When a cleaning robot backs onto its dock, two of these, one above the other, take the charging current: 29.4 V, 8 A.

- Dock side: a flat sprung pad, 20 mm wide, meets each contact. The robot may stand 20 mm off line and 5° askew.
- Robot side: the contact lies on a flat plastic wall, which leans in by 2° toward the top. Two M3 screws, 22 mm apart on its level centreline, come from inside and reach 4 to 5 mm past the wall's outer face. The end of a 5 mm brass sleeve round one screw brings the current to the contact's back.
- Below it the top edge of a skirt stands 8 to 9.5 mm out from the wall, and the contact must reach past that. It must stay behind a rubber edge 13 mm out.
- An infrared eye begins 13 mm above or below the centreline.
- Damp air with disinfectant; daily docking for years.
- 1,000 a year.

The face must meet a flat pad wherever the robot stops, so I bow it: an arc 9 mm high over 68 mm, on 1.5 mm ends. A pad 20 mm off line reaches to 30 mm from the middle, inside the 34 mm half width. At 5° askew the pad touches the arc, not an end of the contact. But 20 mm off line it does so with its own inner edge, 10 mm from the middle, so the pad's edges must be rounded by 2 mm, or they scrape the nickel.

The wall leans by 2°, so an upright pad meets the lower edge of the 8 mm high face first, 0.3 mm ahead of the upper one. A sharp edge there would soon wear through its plating, so both long edges of the face are rounded by 0.5 mm, and the pad rubs on a smooth round.

At its crown the contact stands 10.5 mm out. That is past the skirt's edge and behind the rubber one, 13 mm out. Its height of 8 mm leaves 9 mm to the eye.

The material is C360 brass, which conducts well and mills cleanly. The outline is cut from flat bar lying on its side and the face's long edges are rounded, then the back is tapped. Nickel plating protects it from disinfectant and gives a hard, clean face.

The M3 threads are 6.5 mm deep for screws that enter by up to 5 mm. The drilled holes end at 7.8 mm, leaving about 1.6 mm of brass, so nothing breaks through the face.

The part in build123d (millimetres):

```python
"""Charging contact. Its back lies on the wall at z = 0; Z points out of the wall, and Y up it."""

from build123d import *

CONTACT_W = 68
CONTACT_H = 8
CONTACT_END = 1.5
CONTACT_BOW = 9
CONTACT_EDGE = 0.5
CONTACT_SCREWS = 22
UP = (Align.CENTER, Align.CENTER, Align.MIN)


def grid(across, along, x=0, y=0):
    """The four corners of a rectangle round (x, y), or its two ends if one size is 0."""
    return sorted({(x + i * across / 2, y + j * along / 2) for i in (-1, 1) for j in (-1, 1)})


def drill(spots, d, z0, z1):
    """Holes along Z, from z0 to z1, in the piece that is being built."""
    with Locations(*[(x, y, z0) for x, y in spots]):
        Cylinder(d / 2, z1 - z0, align=UP, mode=Mode.SUBTRACT)


def contact_outline():
    with BuildSketch() as outline:
        with BuildLine():
            Polyline((-CONTACT_W / 2, CONTACT_END), (-CONTACT_W / 2, 0), (CONTACT_W / 2, 0), (CONTACT_W / 2, CONTACT_END))
            ThreePointArc((CONTACT_W / 2, CONTACT_END), (0, CONTACT_END + CONTACT_BOW), (-CONTACT_W / 2, CONTACT_END))
        make_face()
    return outline.sketch


with BuildPart() as contact:
    with BuildSketch(Plane.XZ):
        add(contact_outline())
    extrude(amount=CONTACT_H / 2, both=True)
    fillet(contact.edges().filter_by(GeomType.CIRCLE), CONTACT_EDGE)  # the face's long edges; an upright pad meets the lower one first
    drill(grid(CONTACT_SCREWS, 0), 3, 0, 6.5)  # M3
    drill(grid(CONTACT_SCREWS, 0), 2.5, 0, 7.8)

result = contact.part
```
